At each end of a drill feed a 10 mm wire rope turns back on itself, and its two straight runs lie 160 mm apart, centre to centre. The wheel turns on a bronze bush, 50 mm outside and 40 mm long, between two cheeks 41 mm apart. The nearest plate is 95 mm from its axis. The rope pulls with up to 18.7 kN in each run and moves at 0.3 m/s, back and forth for every hole, in water and rock dust. Rope wear matters more than wheel cost. Two wheels per rig, 120 a year.

The runs fix the pitch diameter at 160 mm, 16 times the rope, so the groove has to treat the rope well. Its bottom is 150 mm across with a radius of 5.4 mm, a little over the rope's own 5 mm. That supports the rope without pinching it. The flanks open at 45° in all.

The rim is 182 mm across. It stands 6 mm above the rope on each side, and clears the nearest plate by 4 mm.

I turn it from C45, which resists grooving by the wires better than mild steel, and blacken it. The rim is 28 mm wide. Only the hub has the full 40 mm, to seat the whole bush; its 80 mm end faces run with 0.5 mm to each cheek. Both runs together load the bush with 37,400/(40 × 40) = 23 MPa on its 40 mm pin.

The model, in FreeCAD:

```python
"""End sheave."""

from math import radians, sin, cos, tan
import FreeCAD as App
import Part
from FreeCAD import Vector

BUSH = 50
BUSH_LENGTH = 40
ROPE, ROPE_Z, END_SHEAVE_Z, SHEAVE_RIM = 10, 60, 20, 11
GROOVE_RADIUS = 5.4
GROOVE_ANGLE = 45
SHEAVE_WIDTH = 28
END_SHEAVE = 2 * (ROPE_Z + END_SHEAVE_Z)


def turned(profile, bottom):
    """Revolves a profile of (diameter, z) about z, closed by an arc through bottom."""
    points = [Vector(d / 2, 0, z) for d, z in profile]
    arc = Part.Arc(points[-1], Vector(bottom / 2, 0, 0), points[0]).toShape()
    wire = Part.Wire(Part.makePolygon(points).Edges + [arc])
    return Part.Face(wire).revolve(Vector(0, 0, 0), Vector(0, 0, 1), 360)


def sheave(pitch):
    outer, half, rim, flank = pitch + 2 * SHEAVE_RIM, BUSH_LENGTH / 2, SHEAVE_WIDTH / 2, radians(GROOVE_ANGLE / 2)
    bottom = pitch - ROPE
    apex = bottom + 2 * GROOVE_RADIUS * (1 - 1 / sin(flank))
    mouth = (outer - apex) / 2 * tan(flank)
    # where the groove's round bottom meets its flanks
    tangent = bottom + 2 * GROOVE_RADIUS * (1 - sin(flank))
    tangent_z = GROOVE_RADIUS * cos(flank)
    upper = [(tangent, tangent_z), (outer, mouth), (outer, rim), (90, rim), (80, half), (BUSH, half)]
    lower = [(d, -z) for d, z in reversed(upper)]
    return turned(upper + lower, bottom)


result = sheave(END_SHEAVE)
Part.show(result)
```
